A fitter must feel by hand when a clamp bolt has reached 10.5 kN. Under a flat steel plate lies a spring seat with a flange 26 mm across and 2 mm thick, and under that a disc spring of 28 mm outside diameter. The spring's upper face slopes away from the plate towards the rim: 13.1 mm from the axis, the gap to the plate is 2.43 mm when the spring is free and 2.11 mm at 10.5 kN. The part has to turn freely round the flange below that force and jam at it. About 0.03 mm of gap is 10% of the force, and batches of springs differ. The channel around it is 38 mm wide; 4,000 are used each year.

A loose ring filling the gap is the whole gauge. It is 2.1 mm thick, so it turns under a fingertip until the gap has closed to 2.11 mm, and binds just after.

The 26.2 mm bore turns round the 26 mm flange with 0.2 mm of play. The outside is 29 mm, half a millimetre proud of the spring all round, so that a finger finds its edge.

Thickness is the only fine size. The ring is turned from tube and ground on both faces, to a thickness matched to each batch of springs. Stainless 304 needs no plating, which would add an uncertain layer to a size where 0.03 mm matters.

CAD program (build123d, mm):

```python
"""Indicator ring. Turns freely round the upper spring seat until the flattening disc pinches it against the plate."""

from build123d import *

SEAT_D = 26
RING_D, RING_T = 29, 2.1  # the thickness fills the gap between plate and disc spring at 10.5 kN
RING_BORE = SEAT_D + 0.2
ON_FLOOR = (Align.CENTER, Align.CENTER, Align.MIN)
outside = RING_D
bore = RING_BORE
height = RING_T

with BuildPart() as part:
    Cylinder(outside / 2, height, align=ON_FLOOR)
    Hole(bore / 2)

result = part.part
```
